- Joins a child's footplate to the ankle axle of a powered leg; one design for left and right.
- Datum: ankle axis, x down the leg, y fore and aft.
- Axle 16 mm, fixed in this part.
- Footplate flange flat against one face: M6 holes at x 39, y ±13, and 6 mm dowel holes at x 39, y ±25. The sole plate starts at x 50.
- The shank's bush flange faces the other side; 10.85 mm between them.
- A 10 mm pin on the shank, at x 28, ends the swing: 20 degrees toes up, 15 down. The toe-down end must be adjustable to 5 above level.
- Two compression springs, 8.9 mm inside, press down at x 14, y ±24, in mid-thickness.
- Load: 400 N, 53 mm to the side of mid-thickness, or 100 mm forward.
- 200 a year, indoors.

The gap sets the thickness: 10.8 mm of 6061, which turns without rubbing. The sideways load makes 21 N m. Even if the bore's section, with 12 mm of metal left, took all of it, the stress would be 91 MPa, against 275 at yield.

The plate is a T. A 28 mm boss surrounds the axle, and at x 14 it widens to 62 mm, which makes shoulders for the springs. Blind 6 mm holes in those shoulders take pins that keep the springs captive.

The shank's pin runs in an arc slot 10.7 mm wide. The slot's end stops the toes going up; with the load 100 mm forward it takes 400 x 100 / 28 = 1,430 N. Toes down, an M6 screw from the plate's edge meets the pin first, so the therapist can set it. A lock nut cannot hold that setting: the footplate's flange runs on past this edge, 5.4 mm from the screw's axis, and the corners of an M6 nut need at least 5.5 mm to turn. So the screw is one with a nylon patch, and has no nut. The patch sits 11 to 18 mm from the tip: from 15 down to 5 above level the screw runs in by 10 mm, and a patch near the tip would pass out of the thread into the slot. The patch wears with each new setting, so a screw that turns without drag is replaced.

The dowels, 50 mm apart, carry the forefoot's 40 N m at 800 N each. Edge holes lie in mid-thickness and the rest go through, so the part turned over fits the other leg. It is milled from both sides and anodised.

The model, in OpenSCAD:

```openscad
// Ankle hanger. Lies about z = 0, with the stop screw toward +y; turned over, it fits the other leg.

$fn = 96;
eps = 0.01;

PIN_GRIP = 0.02;
ANKLE_RANGE = [-15, 20];
SEAT_W = 62;
SPRING_Y = 24;
SPRING_PIN = 6;
SPRING_PIN_IN = 5;  // each spring is captive on a pin at both ends
HANGER_Z = [0.2, 11];
HANGER_SHOULDER = 14;
HANGER_BOLT = [39, 13];
HANGER_THREAD = 6;
FOOT_PIN = 6;
FOOT_PIN_Y = 25;  // two dowels carry the forefoot's moment from the plate to the hanger
ANKLE_D = 16;
ANKLE_STOP_R = 28;
ANKLE_PIN = 10;
STOP_THREAD = 6;
TOE_STOP_TIP = ANKLE_STOP_R * sin(-ANKLE_RANGE[0]) + ANKLE_PIN / 2;  // run in from here, the stop screw holds a dropped foot at up to 5 above level
SOLE_X = 50;

t = (HANGER_Z[1] - HANGER_Z[0]) / 2;
top = HANGER_SHOULDER;
low = SOLE_X - 3;
boss = ANKLE_D / 2 + 6;
side = SEAT_W / 2;

boss_r = boss - 1;
inner_r = 3.5;
top_r = 1;
low_r = 3;

// Points along an arc, without its last one, so that arcs can be chained.
function arc(c, r, a0, a1, n) =
    [for (i = [0:n - 1]) let (a = a0 + (a1 - a0) * i / n) c + r * [cos(a), sin(a)]];

module outline() {
    offset(r = -inner_r) offset(delta = inner_r) {
        hull() {
            for (s = [-1, 1])
                translate([-boss + boss_r, s * (boss - boss_r)]) circle(boss_r);
            translate([0, -boss]) square([top + 1, 2 * boss]);
        }
        hull()
            for (s = [-1, 1]) {
                translate([top + top_r, s * (side - top_r)]) circle(top_r);
                translate([low - low_r, s * (side - low_r)]) circle(low_r);
            }
    }
}

// A slot for a stop pin that swings between two angles.
module arc_slot(r, angles, width) {
    a0 = angles[0];
    a1 = angles[1];
    w = width / 2;
    polygon(concat(
        arc([0, 0], r + w, a0, a1, 32),
        arc(r * [cos(a1), sin(a1)], w, a1, a1 + 180, 48),
        arc([0, 0], r - w, a1, a0, 32),
        arc(r * [cos(a0), sin(a0)], w, a0 + 180, a0 + 360, 48)
    ));
}

module through(d) {
    translate([0, 0, -t - eps]) cylinder(d = d, h = 2 * t + 2 * eps);
}

// A drilled hole with a pointed end, along +z.
module blind_hole(d, depth) {
    r = d / 2;
    rotate_extrude()
        polygon([[0, -eps], [r, -eps], [r, depth], [0, depth + 0.6 * r]]);
}

difference() {
    translate([0, 0, -t]) linear_extrude(2 * t) outline();

    translate([0, 0, -t - eps]) linear_extrude(2 * t + 2 * eps)
        arc_slot(ANKLE_STOP_R, [-ANKLE_RANGE[1] + 0.8, -ANKLE_RANGE[0] + 1], ANKLE_PIN + 0.7);

    through(ANKLE_D);

    for (s = [-1, 1]) {
        translate([HANGER_BOLT[0], s * HANGER_BOLT[1], 0]) through(HANGER_THREAD);
        translate([HANGER_BOLT[0], s * FOOT_PIN_Y, 0]) through(FOOT_PIN - PIN_GRIP);
    }

    // for a set screw with a nylon patch 11 to 18 from its tip; a lock nut has no room to turn
    translate([ANKLE_STOP_R, side + eps, 0]) rotate([90, 0, 0])
        cylinder(d = STOP_THREAD, h = side - TOE_STOP_TIP + 2 + eps);

    for (s = [-1, 1])
        translate([top, s * SPRING_Y, 0]) rotate([0, 90, 0])
            blind_hole(SPRING_PIN - PIN_GRIP, SPRING_PIN_IN + 1);
}
```
